The worm shaft of a hand-turned rotary table needs its end float set to about 0.02 mm, and held there. Distances run outward from the end face of the sleeve that the shaft turns in.

- A bronze thrust washer, 22 mm across and 2 mm thick, lies on that face.
- Round it is a wave washer, 23 mm bore and 27.6 mm outside, which must be pressed down to about 2 mm.
- The shaft has an M14 × 1.25 thread from 4 to 12 mm, and is turned down to 12.2 mm across from 1.5 to 4 mm. The handwheel's hub starts at 12 mm. The dial on that hub, with a 28 mm bore, reaches in to 10.3 mm.
- A ring with a 32 mm bore is slid over later; until then there is free access from the side.
- Thrust is 222 N, and 560 N at worst.
- The thread must survive repeated setting.
- 600 a year.

A threaded ring sets the float directly: with a 1.25 mm pitch, 0.02 mm is about 6° of turn. It is 28 mm across, which leaves a 27 mm flat inside the chamfer to bear on nearly all of the wave washer's width, and 2 mm clear inside the later ring.

It is 8 mm thick. Standing just over 2 mm from the sleeve, it ends 2 mm short of the handwheel's hub and just under 0.3 mm short of the dial, so it can't be thicker. It engages 6 mm of thread, ample for 560 N.

Two M4 holes face each other at mid-thickness, where the shaft's thread lies under them. They take set screws with brass tips, which hold the setting without bruising the thread. The 7 mm wall hides a 6 mm screw completely. Free-cutting steel is turned from bar, drilled, tapped and blackened.

CAD program (OpenSCAD, mm):

```openscad
// Shaft collar. z = 0 is its face toward the sleeve, 2.02 mm out from the sleeve's end face; z runs outward.

$fn = 96;

EDGE = 0.5;  // broken edges
COLLAR_D = 28;
COLLAR_T = 8;
COLLAR_THREAD = 14;
COLLAR_SCREW_Z = 4;
eps = 0.01;

module ring(bore, outside, start, end, edge = EDGE) {
    rotate_extrude()
        polygon([
            [bore / 2, start + EDGE],
            [bore / 2 + EDGE, start],
            [outside / 2 - edge, start],
            [outside / 2, start + edge],
            [outside / 2, end - edge],
            [outside / 2 - edge, end],
            [bore / 2 + EDGE, end],
            [bore / 2, end - EDGE]
        ]);
}

difference() {
    ring(COLLAR_THREAD, COLLAR_D, 0, COLLAR_T);
    translate([0, 0, COLLAR_SCREW_Z])
        rotate([0, 90, 0])
            cylinder(d = 4, h = COLLAR_D + 2 * eps, center = true);  // M4, both sides
}
```
